Dust (400 ml) and mopping water (270 ml) leave a floor robot together in one container, pulled out to the rear and carried to the sink, where it may fall. Positions are in mm from the robot's centre on the floor (x left, y rear, z up). The bay runs from z 12 to 65, from y 20 to a radius of 162, and is 249 wide at the rear. Its left side slants from (22, 20) to (46, 117); its right side is at x -95 as far as y 100, but from y 45 back and z 53 up there is room for a hinge out to x -104. Dirt enters through a gasketed throat, x -46 to 2, z 24 to 38, at y 20. Air leaves on the slant, 52 × 14, centred at (33, 65), z 26, past a filter of 64 × 47 × 12. A water needle points rearward at x -103, z 20.5, with its tip at y 106; a 5 mm sprung ball shuts the tank. A latch button, 40 wide, turns on a 3 mm axle at y 139, z 60.6. Separate lids close both rooms. A flap inside the throat hangs from two pegs at x -36 and -8, z 53. A Hall switch beside the bay, at (-99, 48), z 12 to 15, senses the box by a 6 × 3 magnet in its floor. 300,000 a year.

A fall at the sink with 270 g of water calls for a tough plastic, so the box is moulded in PC with 2.5 mm walls.

It stands from z 12.2 to 62.4, and its hinge eyes reach 64.8. A partition at y 108, stepped forward to y 100 on the right, divides it: about 86 cm² × 4.8 cm = 410 ml hold the dust, and the tank takes about 285 ml to the brim. Inner corners are rounded, so dirt tips out and a blow strains the walls less there.

The walls are drafted by 0.6°, so the front leans by 0.5 mm. An upright land round the inlet presses the gasket evenly. The air outlet is split into three windows by narrow bars. A slot beside it takes the filter with its edge seal.

A cage behind the valve port guides the ball and seats its spring. At the rear, a well holds the button, and a pocket under it takes a finger while the thumb presses. Eyes for a hinge pin stand on the right wall. Slides form the side openings.

The model, in build123d:

```python
"""Box."""

import math
from functools import cache
from build123d import *

DRAFT = 0.6
THIN = 1.6
COVE = 0.8
JAMB_FLARE = 27  # degrees by which the ends of the rear wall flare, like the jambs of the bay
BOX_HALL_Y = 48.4
MAGNET_D, MAGNET_H, BOX_MAGNET_X = 6, 3, -88.5
THROAT_X0 = -46
THROAT_X1 = 2
THROAT_Z0 = 24
THROAT_Z1 = 38
INLET_GASKET_RIM = 11.5
BOX_Z = 12.2
BOX_FLOOR = 14.7
BOX_RIM = 62.4
BOX_R = 161.3
BOX_WALL = 2.5
BOX_COVE, SLOT_COVE = BOX_WALL / 2, 1  # radii in the corners of its rooms and of the filter's slot
BOX_FRONT, BOX_RIGHT, BOX_LEFT, WING_X, WING_Y = 20, -95, 22, 123.5, 100
LAND_Y, LAND_RIM = BOX_FRONT + 0.15, INLET_GASKET_RIM + 0.5  # an upright land on the box's drafted front squeezes the inlet gasket evenly
STEP_AT = (46, 117)
PARTITION_Y = 108
JOG_X = -32
TANK_LEFT = 95
TANK_RIGHT = -112.5
BOX_SLANT = math.degrees(math.atan2(STEP_AT[0] - BOX_LEFT, STEP_AT[1] - BOX_FRONT))
PORT_Y, PORT_W, PORT_Z0, PORT_Z1 = 65, 52, 19, 33
PORT_X = BOX_LEFT + (PORT_Y - BOX_FRONT) * math.tan(math.radians(BOX_SLANT))
FILTER_W, FILTER_H, FILTER_T, FILTER_PLAY, PLENUM = 66, 48, 12, 0.6, 7  # of the filter's slot
HINGE_X = -98.4
HINGE_Y = 46
HINGE_Z = 61.6
HINGE_L = 30
KNUCKLE_R = 3.2
KNUCKLE_W = 6
HINGE_SEAT = 2.98
DUST_CATCH_Z = 48
DUST_LATCH_W = 14
BUTTON_W = 40
BUTTON_Z = 41
LATCH_Y = 139
LATCH_Z = 60.6
LATCH_SPRING_Y = 149
LATCH_SEAT_Z = 45
LATCH_ARM_Z = 59.8
GRIP_Z = 33
VALVE_X = -103
VALVE_Z = 20.5
BALL_D = 5
CAGE_END = 115.5
FLAP_PEGS = (THROAT_X0 + 10, THROAT_X1 - 10)
FLAP_PEG_Z = 53


def polar(r, way, about=(0, 0)):
    return about[0] + r * math.cos(math.radians(way)), about[1] + r * math.sin(math.radians(way))


def disc(d, *places):
    with BuildSketch() as sketch:
        with Locations(*(places or [(0, 0)])):
            Circle(d / 2)
    return sketch.sketch


def poly(*points, r=0):
    with BuildSketch() as sketch:
        with BuildLine():
            Polyline(*points, close=True)
        make_face()
        if r:
            fillet(sketch.vertices(), r)
    return sketch.sketch


def rect(x0, x1, y0, y1, r=0):
    return poly((x0, y0), (x1, y0), (x1, y1), (x0, y1), r=r)


def oblong(w, h, r=0):
    return rect(-w / 2, w / 2, -h / 2, h / 2, r)


def grown(outline, amount):
    """The outline, larger all round by amount."""
    return Face(outline.face().outer_wire().offset_2d(amount, Kind.INTERSECTION))


def at(x, y, way=0):
    return Location((x, y, 0), (0, 0, way))


def both(shape):
    return [shape, shape.mirror(Plane.YZ)]


def prism(outlines, z0, z1, draft=DRAFT, on=Plane.XY):
    """Outlines extruded from z0 to z1; they narrow toward z1 by the draft."""
    solids, way = [], Vector(0, 0, z1 - z0)
    for outline in outlines if isinstance(outlines, list) else [outlines]:
        for face in outline.faces():
            solid = Solid.extrude(Pos(0, 0, z0) * face, way)
            if draft:
                sides = [f for f in solid.faces() if abs(f.normal_at().Z) < 0.5]
                solid = solid.draft(sides, Plane((0, 0, z0), z_dir=way), draft)
            solids.append(on * solid)
    return solids


def block(outline, z0, z1, draft=DRAFT, on=Plane.XY):
    return prism(outline, z0, z1, draft, on)[0]


def pad(outlines, z0, z1, draft=DRAFT, on=Plane.XY):
    add(prism(outlines, z0, z1, draft, on))


def pocket(outlines, z0, z1, draft=DRAFT, on=Plane.XY):
    add(prism(outlines, z0, z1, draft, on), mode=Mode.SUBTRACT)


def rooted(rib, z, radius):
    """The rib with a cove round its root, where it stands on a face at z."""
    box, margin = rib.bounding_box(), radius + 0.2
    plan = rect(box.min.X - margin, box.max.X + margin, box.min.Y - margin, box.max.Y + margin)
    body = rib.fuse(block(plan, z, z - math.copysign(0.5, box.center().Z - z), 0))
    return body.fillet(radius, inside_corners(body, edges_at(body, z)))


def edges_at(shape, z):
    return shape.edges().filter_by(lambda edge: all(abs((edge @ t).Z - z) < 0.001 for t in (0, 0.4, 1)))


def inside_corners(part, edges):
    """Those of the edges at which two faces meet in a notch of 45 degrees or more."""
    faces = {}
    for face in part.faces():
        for edge in face.edges():
            faces.setdefault(edge, []).append(face)

    def notch(edge):
        a, b = (face.normal_at(edge @ 0.5) for face in (faces[edge][0], faces[edge][-1]))
        return a.get_angle(b) > 45 and part.is_inside(edge @ 0.5 + 0.02 * (a - b))
    return edges.filter_by(notch)


def turned(*profile, centre=(0, 0), arc=360, middle=180, blends=()):
    """A profile of (r, z) revolved about z; blends rounds its corners, as (number of the corner, radius)."""
    section = poly(*profile).face()
    for corner, radius in blends:
        section = section.fillet_2d(radius, [section.vertices().sort_by_distance(profile[corner])[0]])
    return at(*centre, middle - arc / 2) * Solid.revolve(Plane.XZ * section, arc, Axis.Z)


PORT = at(PORT_X, PORT_Y, -BOX_SLANT)
BOX_MAGNET = (BOX_MAGNET_X, BOX_HALL_Y, BOX_Z + 0.1)
FRONT = Plane.XZ  # sketches seen from ahead: x across, y up, and depth toward -y
FLANK = Plane.YZ  # sketches seen from the left: x rearward, y up, and depth toward +x


def between_jambs(x, radius):
    """A plan that flares to the rear, through the two points at which a wall of that radius is x off the middle."""
    half = [polar(reach, 90 - JAMB_FLARE, (x, math.sqrt(radius ** 2 - x ** 2))) for reach in (-12, 2 * radius)]
    return poly(*half, *[(-u, v) for u, v in half[::-1]])


def throat_outline(extra=0):
    return rect(THROAT_X0 - extra, THROAT_X1 + extra, THROAT_Z0 - extra, THROAT_Z1 + extra, 3 + extra)


def box_outline(less=0):
    plan = poly((BOX_RIGHT, BOX_FRONT), (BOX_LEFT, BOX_FRONT), STEP_AT, (TANK_LEFT, STEP_AT[1]), (TANK_LEFT, 200), (TANK_RIGHT, 200), (TANK_RIGHT, WING_Y), (BOX_RIGHT, WING_Y))
    return (grown(plan, -less) if less else plan) & disc(2 * (BOX_R - less))


def box_wings():
    """The rear wall, which runs on past the tank."""
    return (disc(2 * BOX_R) - disc(2 * (BOX_R - BOX_WALL))) & between_jambs(WING_X, BOX_R)


@cache
def box_body():
    """The box before it is hollowed."""
    body = block(box_outline(), BOX_RIM, BOX_Z).fuse(block(box_wings(), BOX_RIM, BOX_Z))
    return body.fillet(BOX_COVE, inside_corners(body, body.edges())) & box_envelope()


def box_room(outline, mouth, floor, radius=BOX_COVE):
    """A room of the box, with all its corners rounded."""
    room = block(outline, mouth, floor) & box_envelope(BOX_WALL if mouth > floor else -1)
    return room.fillet(radius, room.edges() - edges_at(room, mouth))


def dust_side(extra=0):
    """The part of the plan that lies ahead of the partition between dust and water."""
    plan = poly((-150, 0), (60, 0), (60, PARTITION_Y), (JOG_X, PARTITION_Y), (JOG_X - 8, WING_Y + 0.1), (-150, WING_Y + 0.1))
    return grown(plan, extra) if extra else plan


def latch_well(extra=0):
    return rect(-BUTTON_W / 2 - 0.8 - extra, BUTTON_W / 2 + 0.8 + extra, LATCH_Y - 4 - extra, 200)


def tank_outline(less=0):
    return (box_outline(BOX_WALL + less) - dust_side(2.4 + less) - latch_well(BOX_WALL + less)).faces().sort_by(SortBy.AREA)[-1]


def box_envelope(less=0):
    """The chamfer under the rear edge."""
    return turned((0, BOX_Z + less), (150 - 0.3 * less, BOX_Z + less), (172 - 0.3 * less, 28 + less), (172, 70), (0, 70))


def filter_outline(less=0):
    return rect(-PLENUM - FILTER_T + less, -PLENUM - less, -FILTER_W / 2 + less, FILTER_W / 2 - less)


def filter_frame():
    return PORT * rect(-PLENUM - FILTER_T - 2.1, -1, -FILTER_W / 2 - 2.1, FILTER_W / 2 + 2.1)


def hinge_pin(d, y0=HINGE_Y):
    return block(disc(d, (HINGE_X, HINGE_Z)), -y0, -HINGE_Y - HINGE_L, 0, FRONT)


def knuckle(section, y0, y1, parting):
    """A section seen from ahead, between two places on the hinge; its ends are drafted both ways from the mould's parting."""
    plan = rect(-110, -80, y0, y1)
    return block(section, 0, -100, 0, FRONT) & block(plan, parting, 50).fuse(block(plan, parting, 70))


def box_inlets():
    """What the front slides form: the dirt inlet, the holes for its flap, and the port and cage of the valve."""
    front = prism([throat_outline(), disc(3, *[(x, FLAP_PEG_Z) for x in FLAP_PEGS])], -BOX_FRONT + 1, -BOX_FRONT - 3, 0, FRONT)
    port = block(disc(7, (VALVE_X, VALVE_Z)), -WING_Y + 1, -WING_Y - 3.5, 0, FRONT)
    return front + [port.fuse(block(disc(BALL_D + 0.65, (VALVE_X, VALVE_Z)), -WING_Y - 3, -CAGE_END, on=FRONT))]


def box_outlets():
    """Three windows to the fan duct."""
    pitch = PORT_W / 3
    windows = [at(PORT_Y + k * pitch, (PORT_Z0 + PORT_Z1) / 2) * oblong(pitch - 2, PORT_Z1 - PORT_Z0, 1.5) for k in (-1, 0, 1)]
    return [window & PORT * block(rect(-BOX_WALL - 1.5, 1, -40, 40), 0, BOX_RIM, 0) for window in prism(windows, PORT_X + 10, PORT_X - 12, 0, FLANK)]


def button_notch():
    return block(rect(-BUTTON_W / 2 - 0.55, BUTTON_W / 2 + 0.55, 155, 200), BOX_RIM, BUTTON_Z - 3.1)


with BuildPart() as box:
    add(box_body())
    pad(rect(THROAT_X0 - LAND_RIM, THROAT_X1 + LAND_RIM, LAND_Y, BOX_FRONT + 1), BOX_Z, THROAT_Z1 + LAND_RIM, 0)
    rooms = [(box_outline(BOX_WALL) & dust_side()) - filter_frame(), tank_outline()]
    add([box_room(room, BOX_RIM, BOX_Z + 1) for room in rooms], mode=Mode.SUBTRACT)
    bearings = both(rect(12.5, 14.3, LATCH_Y - 4.8, LATCH_Y + 3.8))  # of the button
    add(box_room((box_outline(BOX_WALL) & latch_well()) - bearings, BOX_RIM, GRIP_Z + BOX_WALL, COVE), mode=Mode.SUBTRACT)
    add(box_room(box_outline(BOX_WALL + 0.4) & latch_well(), BOX_Z, GRIP_Z), mode=Mode.SUBTRACT)  # a finger hooks in here from below while the thumb presses the button
    slot = [filter_outline(-FILTER_PLAY), rect(-26, -BOX_WALL, 2.5 - FILTER_W / 2, FILTER_W / 2 - 2.5)]
    for part in prism([PORT * outline for outline in slot], BOX_RIM, BOX_RIM - FILTER_H):
        add(part.fillet(SLOT_COVE, part.edges() - edges_at(part, BOX_RIM)), mode=Mode.SUBTRACT)
    pad(PORT * rect(-1.1, 1.2, 1 - DUST_LATCH_W / 2, DUST_LATCH_W / 2 - 1), BOX_RIM, DUST_CATCH_Z + 0.1)  # catch for the dust lid
    eye = at(HINGE_X, HINGE_Z) * oblong(2 * KNUCKLE_R, 2 * KNUCKLE_R, 2.4) + rect(HINGE_X, BOX_RIGHT + 1, HINGE_Z - KNUCKLE_R, BOX_RIM - 0.5)
    add([knuckle(eye, y, y + KNUCKLE_W, BOX_RIM) for y in (HINGE_Y, HINGE_Y + HINGE_L - KNUCKLE_W)])
    pad(disc(MAGNET_D + 3.4, BOX_MAGNET[:2]), BOX_FLOOR, BOX_MAGNET[2] + MAGNET_H + THIN)
    pocket(disc(MAGNET_D + 0.15, BOX_MAGNET[:2]), BOX_Z, BOX_MAGNET[2] + MAGNET_H)
    add(button_notch(), mode=Mode.SUBTRACT)
    pocket(rect(-16, 16, LATCH_Y - 1.52, LATCH_Y + 1.78), LATCH_Z - 1.6, BOX_RIM, -DRAFT)  # the latched button's axle bears on its front wall
    add(rooted(block(at(0, LATCH_SPRING_Y) * (oblong(8, 1.4) + oblong(1.4, 6.4)), LATCH_SEAT_Z, GRIP_Z + 1, -DRAFT), GRIP_Z + BOX_WALL, COVE))  # seat of its spring
    pad(disc(3.4, (0, LATCH_SPRING_Y)) & at(0, LATCH_SPRING_Y) * (oblong(8, 1.4) + oblong(1.4, 8)), LATCH_SEAT_Z, LATCH_ARM_Z - 4.5)
    cage = block(rect(VALVE_X - 4.3, VALVE_X + 4.3, WING_Y + 5.6, CAGE_END + 1.5), VALVE_Z + 4.3, BOX_FLOOR - 0.5, -DRAFT)  # guides the valve's ball and seats its spring
    add(cage & box_envelope(1))
    pocket(rect(VALVE_X - 1.5, VALVE_X + 1.5, WING_Y + 5, CAGE_END - 1.5), VALVE_Z + 4.3, VALVE_Z)
    add(box_inlets() + box_outlets() + [hinge_pin(HINGE_SEAT)], mode=Mode.SUBTRACT)

result = box.part
```
